Please design the end stop for a ball-screw carriage. Two of them side by side catch the carriage when it overruns at 250 mm/s with the motor still pushing: 12 J for the pair, so 6 J each. Beyond 5 mm of squash other parts collide.

Each stop sits on a flat aluminium face with two 4 mm holes, 6 mm deep and 8 mm apart, one above the other. The carriage must first touch it 12 mm from that face. Around the midpoint between the holes there is room 12 mm wide and 18 mm high. The stop has to go in by hand without screws or glue and stay in when the carriage backs off. It works indoors, near grease. Yearly need: 6,000.

A steel spring for 6 J needs some 3,000 mm³ of wire at 800 MPa of shear, more than this room holds, and it would throw the carriage back. A solid block of hard polyurethane, 55 Shore D, absorbs part of the energy. I expect a stop in about 3.6 mm at 2.8 kN each, to be tested.

The pad is 9 x 17 mm and 12 mm high, so the permitted 5 mm is 42 % of its height. It leaves some room at the sides to bulge. Corners of 3 mm radius and a rounded top edge avoid tearing.

Two stems, 3.6 mm thick and 5 mm long, go into the 4 mm holes. Each has two barbs of 4.3 mm, sloped toward the tip and square toward the pad, so they resist coming out. Stems of 4.06 mm with barbs of 4.6 mm would fill their holes and leave the barbs nowhere to yield: the two together need some 200 N even when greased. The thinner stem takes up 60 of the 63 mm³ that its hole holds over the same length, so the barbs give way into the space between them. Squeezed by 7 %, they press on the holes with some 16 MPa, over 52 mm² at most for all four. With grease on the stems, at a friction of 0.1, the stop goes in with 52 x 16 x 0.1 = 83 N, a firm push with the heel of the hand. Two stems also stop the pad from turning. Everything is one moulding. The mould parts under the pad, where two slides that meet in the plane through both stems form them and open sideways; in a one-piece core the barbs' square shoulders would catch and tear.

The model, in build123d:

```python
"""Buffer. A pad on two barbed stems."""

from build123d import *

BUFFER_W = 9
BUFFER_L = 17
BUFFER_H = 12
BUFFER_R = 3
STEM_D = 3.6  # leaves the barbs room to give way in a 4 mm hole
STEM_L = 5
STEM_PITCH = 8
STEM_BARB = 4.3
DRAFT = 1

barbs = [(r / 2, -z) for top in (1, 3) for r, z in ((STEM_D, top), (STEM_BARB, top), (STEM_BARB, top + 0.5))]
with BuildPart() as stem:
    with BuildSketch(Plane.XZ):
        Polygon((0, 0), (STEM_D / 2, 0), *barbs, (STEM_D / 2 - 0.2, -STEM_L), (0, -STEM_L), align=None)
    revolve(axis=Axis.Z)
with BuildPart() as part:
    with BuildSketch():
        RectangleRounded(BUFFER_W, BUFFER_L, BUFFER_R)
    extrude(amount=BUFFER_H, taper=DRAFT)
    fillet(part.edges().group_by(Axis.Z)[-1], 0.5)
    with GridLocations(0, STEM_PITCH, 1, 2):
        add(stem.part)

result = part.part
```
